- A cabinet door on an outdoor dock swings on two flat tongues, which reach through windows in the panel. This part shuts one window behind its tongue, so that hosed water stays out.
- Datum: middle of the door's hinge edge at the tongue, on the door's outer face; x toward the door's middle, depth inward.
- Window: centred on the datum, 12.5 × 24.5 mm at depth 3, growing evenly to 13 × 25 mm at depth 7.45. It is open from behind. On the -x side it has no wall: the panel's rim ends at x -3.5, and beyond that there is only the panel's back, at depth 3.
- Dock's shell: its opening behind the panel ends at x -5.4, from depth 3 to 7. The panel has 0.6 mm of play in the shell.
- Tongue: x -4.5 to 4.5, 20 mm wide, depth 3 to 5.5. It slides in from the +x side with the door tilted 10°, then swings home about the panel's edge at x -1, depth 3, as the door shuts.
- It must not hold the door off its gasket.
- -25 to 45 °C; 8,000 a year.

The window needs a floor that the tongue can lie in. EPDM rubber stands weather and cold, and follows small errors of the panel; it is moulded in one piece.

The outside fills the window from depth 3 to 7.45 mm and has its 3° taper. It goes in from behind, wedges itself between the window's two ends and is bonded. On the -x side, where there is no wall, a rim 1.5 mm wide is bonded to the panel's back.

The plug doesn't clear the dock's shell as the brief gives it: its -x side reaches x -6.3 to -6.5, 0.8 to 1.1 mm past the edge of the shell's opening. To clear that edge and the panel's play it would have to end at x -4.8, where the pocket begins, and no rim would be left to bond. So the shell's designer is asked to move that side of the opening out by 2 mm, to x -7.4, which also covers the panel's play.

A pocket 3.2 mm deep takes the 2.5 mm tongue, so the tongue doesn't hold the door off its gasket. The pocket is 21 mm wide at its mouth, half a millimetre more than the tongue on each side. Toward the door it is open, since the tongue swings in from there.

That swing sets the pocket's depth. With the door tilted 10° the tongue's tip dips to depth 6.06. A pocket of 2.6 mm would hold the tongue at rest, but the tip would dip 0.46 mm into the rubber and push the plug off its bond. The floor of the 3.2 mm pocket lies at depth 6.2, 0.14 mm clear of the tip.

Under the pocket 1.25 mm of rubber remains as the barrier. The same 3° on the pocket's walls frees the core.

CAD program (OpenSCAD, mm):

```openscad
// Tongue plug. Shuts the window behind a tongue of the door.

$fn = 96;

PANEL_T = 3;
GASKET_T = 1.45;
eps = 0.01;

// A pad or pocket: w by h at z0, narrowing toward z1 by draft degrees.
// Its sides run on past z0 by over, to open a face there.
module slab(w, h, z0, z1, draft = 0, over = 0) {
    depth = abs(z1 - z0);
    inset = 2 * depth * tan(draft);
    flare = 2 * over * tan(draft);

    translate([0, 0, z0])
        mirror([0, 0, z1 > z0 ? 0 : 1])
            translate([0, 0, -over])
                linear_extrude(height = depth + over,
                               scale = [(w - inset) / (w + flare), (h - inset) / (h + flare)])
                    square([w + flare, h + flare], center = true);
}

module tongue_window() {
    slab(13, 25, -PANEL_T - GASKET_T - 3, -PANEL_T, draft = 3);
}

difference() {
    tongue_window();
    translate([2.2, 0, 0])
        slab(14, 21, -PANEL_T, -PANEL_T - 3.2, draft = 3, over = eps);  // the tongue's tip dips 3.06 while the door is tilted
}
```
